Under four of a spraying drone's motors a nozzle hangs on a stalk, held from above by a rubber socket. The stalk's top is the datum. The rubber grips 16 mm round over the upper 26 mm, and has an inner bead of 14.6 mm bore, 3.4 mm high, starting 3.3 mm down. The nozzle seats 100 mm down with an M12 x 1 stud 12 mm long; above it stands a crimped hose end 9.6 mm across, which goes in from below with the nozzle. The 8 mm hose arrives from the side, sloping down at 45°, below the rubber. Crops and boots knock the nozzle, and the rubber gives way. Pesticide drips on it daily. 1,200 a year.

The hose end has to pass up through the nozzle's thread, so the piece must be hollow and wider than 9.6 mm inside. A 16 mm tube with a 2.5 mm wall has an 11 mm bore, which also suits an M12 x 1 thread. It is stock 6063, sawn to 100 mm and anodised against the chemicals.

Near the top a turned groove, 14.6 mm in diameter and 4 mm wide, begins 3 mm down. The rubber's bead snaps into it, so the stalk can't drop out but can still be pulled off for cleaning.

A slot 26 x 8.4 mm in one side lets the hose in. It starts 31 mm down, 5 mm below the rubber. Its length gives the sloping hose room to turn down into the bore without kinking.

The lower 15 mm are tapped, 3 mm more than the stud, so the nozzle seats on the tube's end.

Pesticide runs down the hose into the slot, and the stud closes the tube below. Undrained, it would stand up to 31 mm deep above the stud, and spill over the hand that unscrews the nozzle. So a 4 mm hole is drilled through the wall under the slot, centred 86 mm down: its lower edge is level with the stud's top. A few drops still cling in the 0.7 mm gap round the crimped hose end, so the hand needs a glove.

The model, in CadQuery:

```python
"""Stalk."""

import cadquery as cq

STALK_GROOVE = (14.6, 4, -3)  # diameter, width and top; the rubber socket's bead snaps into it
STALK_D = 16
STALK_WALL = 2.5
STALK_L = 100
STALK_WINDOW = (26, 8.4)
STALK_WINDOW_Z = -44  # from the stalk's top
STALK_THREAD = 12
STALK_TAP = 15
STALK_DRAIN = (4, -86)  # diameter and height; its lower edge is level with the top of the nozzle's stud


def ring(bore, outside, height, z=0):
    return cq.Workplane("XY", origin=(0, 0, z)).circle(outside / 2).circle(bore / 2).extrude(height)


def side(z):
    return cq.Workplane(cq.Plane(origin=(0, 0, z), xDir=(0, 0, 1), normal=(-1, 0, 0)))


window = side(STALK_WINDOW_Z).slot2D(*STALK_WINDOW).extrude(STALK_D)  # the hose goes in here
thread = cq.Workplane("XY", origin=(0, 0, -STALK_L)).circle(STALK_THREAD / 2).extrude(STALK_TAP)
drain = side(STALK_DRAIN[1]).circle(STALK_DRAIN[0] / 2).extrude(STALK_D)  # the drain, under the slot

stalk = (
    ring(STALK_D - 2 * STALK_WALL, STALK_D, STALK_L, -STALK_L)
    .cut(ring(STALK_GROOVE[0], 2 * STALK_D, -STALK_GROOVE[1], STALK_GROOVE[2]))
    .cut(window)
    .cut(thread)
    .cut(drain)
)

result = stalk
```
